A rope drum turns in a round chamber, 47 H7, and this lid closes the chamber, holds the drum's outer bearing (15 × 24 × 5, up to 290 N radial from the rope, 0.5 mm end play) and ends the drum's travel after 270°. From the drum's axis and the housing's face, the bearing lies from 2.5 mm below to 2.5 mm above the face; a 5 mm steel pin circles at 17.5 mm radius, reaches 3.2 mm above the face and hits one of two polyurethane buffers (6.5 wide, 6 thick, 10 long, free to bulge) with 690 N, the gap in its travel being centred on +x. The housing has M3 threads at (18, −19.5), (20, 19) and (−12, 26), a cover's M3 screw needs a thread at (21, −14.5), the drum's 12 mm washer and screw stand 6.2 mm proud, and a motor's opening starts at y = 33; we need 40 a year, and the lid must lift off by hand when a rope is changed.

Bearing and pin both need to be true to the chamber, so I mill spigot, seat, slot and pockets in one set-up, from 6061-T6. A 46.98 mm spigot, 2 mm deep, centres the lid, and three countersunk M3 screws hold it down and keep it from turning when the pin hits a buffer. The bearing's outer ring slides in a 24 mm seat against a 2 mm lip, so the lid comes off without a puller. The 21.5 mm bore lets the drum's washer and screw through.

The pin runs in a slot 5.6 mm wide and 5.8 mm deep. It clears the slot's floor by 0.6 mm, and 1.2 mm of metal remains above it in the 5 mm plate. At each end the slot opens into a pocket 9 mm wide, which leaves a 6.5 mm buffer 1.25 mm a side to bulge. The 2 mm wall between the pockets takes the blow, and it is held at its floor and both ends. The tightest place is the wall between pocket and bearing seat: 1 mm, and 0.7 at the seat's chamfer. Anodising is masked at the fits.

The part in CadQuery (millimetres):

```python
"""Pulley lid, on the drum's axis; z points out of the housing, whose face lies at z = 24."""

import math
import cadquery as cq

LEAD_IN = 0.3
OUTER_BEARING = (15, 24, 5)
HOUSING_T = 24
CHAMBER_D, SPIGOT, LID_T, LID_W, LID_Y, LID_R, LID_BORE = 47, 2, 5, 50, (-24, 32), 4, 21.5
WOUND = (45, 315)
STOP_R = 17.5
STOP_SLOT = (5.6, 5.8)
BUFFER_ROOM = 9
BUFFER_ROOM_R = 1.7
STOP_WALL = 2
LID_SCREWS, CAP_SCREWS = [(18, -19.5), (20, 19), (-12, 26)], [(21, -14.5), (21, 58)]
CLEAR, SINK = {2: 2.4, 3: 3.4, 4: 4.5}, {3: 6.9, 4: 9.2}


def polar(angle, radius=1.0):
    return cq.Vector(math.cos(math.radians(angle)), math.sin(math.radians(angle))) * radius


def turned(profile):
    """A solid of revolution about z from (diameter, z) corners."""
    return (
        cq.Workplane("XZ")
        .polyline([(d / 2, z) for d, z in profile])
        .close()
        .revolve(360, (0, 0, 0), (0, 1, 0))
    )


def sector(radius, width, angles, corner, height):
    """A piece of a ring between two angles, with round corners."""
    plane = cq.Workplane("XY", origin=(0, 0, LID_Z))
    wedge = (
        plane.polyline([cq.Vector(0, 0, 0)] + [polar(angle, 2 * radius) for angle in sorted(angles)])
        .close()
        .extrude(height)
    )
    return (
        plane.circle(radius + width / 2)
        .circle(radius - width / 2)
        .extrude(height)
        .intersect(wedge)
        .edges("|Z")
        .fillet(corner)
    )


SIDES = (-1, 1)
SPIGOT_D = CHAMBER_D - 0.02
LID_SEAT = OUTER_BEARING[1]
BUFFER_ARC = (math.degrees(STOP_WALL / 2 / STOP_R), WOUND[0])
LID_Z, HUB_END = HOUSING_T - SPIGOT, HOUSING_T - SPIGOT + OUTER_BEARING[2]


def buffer_pocket(side):
    return sector(STOP_R, BUFFER_ROOM, [side * angle for angle in BUFFER_ARC], BUFFER_ROOM_R, STOP_SLOT[1])


def stop_slot():
    """The stop pin's slot, an arc with round ends."""
    start, end = WOUND
    half = STOP_SLOT[0] / 2
    inner, outer = STOP_R - half, STOP_R + half
    first = polar(start, inner)
    return (
        cq.Workplane("XY", origin=(0, 0, LID_Z))
        .moveTo(first.x, first.y)
        .threePointArc(polar((start + end) / 2, inner), polar(end, inner))
        .threePointArc(polar(end, STOP_R) + polar(end + 90, half), polar(end, outer))
        .threePointArc(polar((start + end) / 2, outer), polar(start, outer))
        .threePointArc(polar(start, STOP_R) + polar(start - 90, half), first)
        .close()
        .extrude(STOP_SLOT[1])
    )


top, seat = HOUSING_T + LID_T, LID_SEAT
lid = (
    cq.Workplane("XY", origin=(0, sum(LID_Y) / 2, HOUSING_T))
    .box(LID_W, LID_Y[1] - LID_Y[0], LID_T, centered=(True, True, False))
    .edges("|Z")
    .fillet(LID_R)
)
lid = lid.union(turned([(0, LID_Z), (SPIGOT_D - 2 * LEAD_IN, LID_Z), (SPIGOT_D, LID_Z + LEAD_IN), (SPIGOT_D, HOUSING_T), (0, HOUSING_T)]))
lid = lid.cut(turned([(0, LID_Z), (seat + 2 * LEAD_IN, LID_Z), (seat, LID_Z + LEAD_IN), (seat, HUB_END), (LID_BORE, HUB_END), (LID_BORE, top), (0, top)]))

# the stop pin's slot, and a buffer's pocket at each end
pockets = stop_slot()
for side in SIDES:
    pockets = pockets.union(buffer_pocket(side))
lid = lid.cut(pockets)

lid = (
    lid.faces(">Z")
    .workplane(origin=(0, 0, top))
    .pushPoints(LID_SCREWS)
    .cskHole(CLEAR[3], SINK[3], 90)
)
lid = lid.faces(">Z").workplane(origin=(0, 0, top)).pushPoints(CAP_SCREWS[:1]).hole(3)

result = lid
```
